The robot's pear-shaped body consists of a front and a rear ABS shell, 3 mm thick, that meet edge to edge. Along the right flank the joint needs a backing inside, to which both shells are bonded. Quantity: 20 a year.

Heights are from the floor, widths from the body's middle plane. Outside, the flank is 193 mm out at height 340, 202 at 405, 188 at 480, 144 at 560 and 115 at 610. In plan, each shell is close to half an ellipse, at height 405 149 mm deep in front of the seam and 159 behind it. The adhesive needs 0.2 mm.

Below height 330 the body's feet blend into the flank; at 624 another stiffener begins. Inside, 20 mm of depth is free.

The arms' loads go into that other stiffener. Allow 100 N pulling the seam apart during handling. The joint is filled and painted outside, so it must not step.

A backing that is to prevent a step must follow a surface curved both ways. A bent strip can't, and a mould for 20 a year doesn't pay, so I print it in PA12 powder.

Its outer face repeats the inside of the shells with the 0.2 mm that the adhesive needs. It reaches 12 mm to each side of the seam, and from height 330 to 623.8, just short of the next stiffener. Each shell thus gets about 12 × 294 = 3,500 mm² of bond, or more along the curve. The 100 N gives 0.03 MPa there, so the width serves to line up the edges more than to carry load.

It is 3.3 mm thick, a little more than the shells that it aligns, and uses little of the free depth. It is printed lying on its edge, so that the layers run along its length and bending it into place doesn't pull them apart.

CAD program (CadQuery, mm):

```python
"""Right lap."""

import math
import cadquery as cq

DRUM_R = 200
SEAM_Y = -22
WALL = 3
GLUE = 0.2
BELLY = [(250, 183, 122, 156), (282, 183, 126, 156), (310, 186, 133, 157), (340, 193, 141, 158), (370, 199, 147, 159), (405, 202, 149, 159),
         (440, 199, 148, 156), (480, 188, 143, 148), (520, 168, 133, 136), (560, 144, 120, 121), (610, 115, 100, 102), (650, 99, 84, 89),
         (690, 89, 70, 81), (715, 87, 65, 79), (765, 87, 64, 79)]
BELLY_LEAD = 0.05  # each half is a little less than half an ellipse, for draft
ARM_SCREW_AT = (-36, 648)
YOKE_H = 48
LAP = 12
LAP_T = 3.5
LAP_FROM = 330


def through(rows, count):
    """Rows at even steps, on smooth curves that pass through the given ones and never overshoot."""
    steps = [math.dist(a[:2], b[:2]) for a, b in zip(rows, rows[1:])]
    rates = [[(v - u) / h for u, v in zip(a, b)] for a, b, h in zip(rows, rows[1:], steps)]
    slopes = [rates[0], *([2 * p * q / (p + q) if p * q > 0 else 0 for p, q in zip(a, b)] for a, b in zip(rates, rates[1:])), rates[-1]]
    out = []
    for i in range(count):
        s, k = i * sum(steps) / (count - 1), 0
        while k < len(steps) - 1 and s > steps[k]:
            s, k = s - steps[k], k + 1
        t, h = s / steps[k], steps[k]
        out.append([(1 + 2 * t) * (1 - t) ** 2 * a + t * (1 - t) ** 2 * h * p + t * t * (3 - 2 * t) * b + t * t * (t - 1) * h * q
                    for a, b, p, q in zip(rows[k], rows[k + 1], slopes[k], slopes[k + 1])])
    return out


def neighbours(rows):
    return zip(rows, [rows[0], *rows], [*rows[1:], rows[-1]])


def belly_rows(wall):
    return [[r[0], *(r[i] - wall * math.hypot(1, (b[i] - a[i]) / (b[0] - a[0])) for i in (1, 2, 3))] for r, a, b in neighbours(through(BELLY, 18))]


def pear(wall):
    """Both halves in one, for what is bonded across their seam."""
    start, sections = math.degrees(math.asin(BELLY_LEAD)), []
    for z, wide, *depths in belly_rows(wall):
        arcs = []
        for side, deep in zip((-1, 1), (d / (1 - BELLY_LEAD) for d in depths)):
            turn = 180 * (side < 0)
            center = cq.Vector(0, SEAM_Y - side * BELLY_LEAD * deep, z)
            arcs.append(cq.Edge.makeEllipse(wide, deep, center, angle1=turn + start, angle2=turn + 180 - start))
        sections.append(cq.Wire.assembleEdges(arcs))
    return cq.Workplane(obj=cq.Solid.makeLoft(sections))


YOKE_FROM = ARM_SCREW_AT[1] - YOKE_H / 2

right = (
    cq.Workplane("XY", origin=(-DRUM_R, SEAM_Y, LAP_FROM))
    .box(2 * DRUM_R, 2 * LAP, YOKE_FROM - GLUE - LAP_FROM, centered=(True, True, False))
    .intersect(pear(WALL + GLUE))
    .cut(pear(WALL + LAP_T))
)

result = right
```
